Two of these hold up the front of a toy excavator's base, one near each side edge, so 40,000 are needed a year. The base is 2.5 mm thick, and its underside must stand 3 mm above the table, level with the rear feet and clear of screw heads 2.4 mm high. Each foot enters two slots in the base, 2.7 mm wide and 5.92 mm long, 12.5 mm apart between centres, and must not stand proud on top. When the arm reaches over one side, nearly the whole weight, about 2 N, can rest on one foot.

A flat piece standing on edge does this job, so I cut it from 2.5 mm plywood by laser, and the 3 mm height is simply part of the outline. That leaves 0.6 mm under the screw heads.

The two tabs are 6 mm wide in 5.92 mm slots, so they pinch and hold while the glue dries. Tips rounded to 0.5 mm start them, and they rise 2.5 mm, flush with the top of the base.

The foot is 24 mm long, against 18.5 mm over the tabs, so it has a shoulder under the base beyond each slot. Its lower corners are rounded to 1.5 mm, because hands meet them.

The model, in CadQuery:

```python
"""Front foot."""

import cadquery as cq

T = 2.5  # plywood, all wooden pieces
LEAD_IN = 0.5  # radius at a tab's tip
EDGE_R = 1.5
FOOT_H = 3
FOOT_L = 24
FOOT_TAB = 6
FOOT_TAB_PITCH = 12.5

tabs = (
    cq.Workplane("XY", origin=(0, FOOT_H, 0))
    .rarray(FOOT_TAB_PITCH, 1, 2, 1)
    .rect(FOOT_TAB, 2 * T)
    .extrude(T)
    .edges("|Z")
    .fillet(LEAD_IN)
)

foot = (
    cq.Workplane("XY")
    .box(FOOT_L, FOOT_H, T, centered=(True, False, False))
    .edges("|Z")
    .edges("<Y")
    .fillet(EDGE_R)
    .union(tabs)
)

result = foot
```
